Front and tail of a robot's body each wear one of these as the visible band above the sensors; it encloses the battery and drives, so it must resist flame, and it is wiped with disinfectant. With x from the centre line, y from the drive axle towards the body's end and z from the floor, the body outline is 600 mm wide, ends at y 500 and has 80 mm corners. The part below ends at z 258, and the top face must finish at z 300. Six M6 posts with tops at z 297 and 8 mm sleeves stand at (±270, 60), (±270, 270) and (±150, 470). A moving deck and the tower's feet fill x ±250 out to y 455, and a 10 mm camera barrel looks out of the end face at x 0, z 279. We need 400 a year.

At 400 a year an injection mould for a shell this wide would not pay back, so I vacuum-form flame-retardant PC-ABS and rout it. Disinfectant can craze this plastic when bare, so the outside is then painted white, with a paint that resists it. Both ends of the body use the same shape, so one tool serves.

The sheet is 3 mm, which fills the step from the posts at 297 to the top face at 300. The band leans in by 2.5° so that it leaves the tool, with an 8 mm radius along its top edge. It ends 0.5 mm above the part below and 0.5 mm before the axle, where its twin meets it with a 1 mm seam. The opening leaves 4 mm round the deck. The post holes are 8.6 mm round 8 mm sleeves: the steel takes the clamping, and the plastic can grow with heat.

CAD program (CadQuery, mm):

```python
"""Upper cover, drawn at the robot's front: y runs backwards from the drive axle, so the brief's y is negative here. z is up from the floor."""

import math
import cadquery as cq

SIDES = (1, -1)
WIDTH, CORNER = 600, 80
LENGTH = 1000
WALL = 3  # of all formed covers
SEAM = 0.5  # each half cover ends so far before the axle
RUN_ON = 15  # a formed sheet runs so far past its trim line
UPPER_Z = 258
WAIST_Z = 300
WAIST_TOP = 353
BAND_DRAFT = 2.5  # of the formed bands
BAY_X, BAY_Y = 254, 459  # half sizes of the opening for tower and deck
COVER_POSTS = [(s * x, y) for s in SIDES for x, y in ((270, -60), (270, -270), (150, -470))]  # in the front half
COVER_HOLE = 8.6
EYE_Z, EYE_D = 279, 10  # docking camera


def tan(degrees):
    return math.tan(math.radians(degrees))


def plan(z, inset=0):
    """The body's outline from above, at height z."""
    outline = cq.Sketch().rect(WIDTH - 2 * inset, LENGTH - 2 * inset).vertices().fillet(CORNER - inset)
    return outline.moved(cq.Location((0, 0, z)))


def upper_body(skin=0):
    """A tray in the body's outline, widest at its rim and drafted to its flat face; skin is 0 outside and WALL inside."""
    depth = WAIST_Z - UPPER_Z - skin
    return (
        cq.Workplane("XY")
        .placeSketch(
            plan(UPPER_Z - RUN_ON, skin - RUN_ON * tan(BAND_DRAFT)),
            plan(UPPER_Z + depth, skin + depth * tan(BAND_DRAFT)),
        )
        .loft(ruled=True)
        .faces(">Z")
        .edges()
        .fillet(8 - skin)
    )


def ahead_of(y, z0, z1):
    """The room in front of y between two heights: a cover is trimmed to it."""
    return cq.Workplane("XY", origin=(0, y - LENGTH, z0)).box(
        2 * WIDTH, LENGTH, z1 - z0, centered=(True, False, False)
    )


# A rounded opening about the axle, from above
opening = cq.Workplane("XY").rect(2 * BAY_X, 2 * BAY_Y).extrude(WAIST_TOP).edges("|Z").fillet(10)
post_holes = cq.Workplane("XY").pushPoints(COVER_POSTS).circle(COVER_HOLE / 2).extrude(WAIST_TOP)
eye = cq.Workplane("XZ", origin=(0, -LENGTH / 2, EYE_Z)).circle(EYE_D / 2 + 0.05).extrude(10, both=True)

result = (
    upper_body()
    .cut(upper_body(WALL))
    .intersect(ahead_of(-SEAM, UPPER_Z + SEAM, WAIST_TOP))
    .cut(opening)
    .cut(post_holes)
    .cut(eye)
)
```
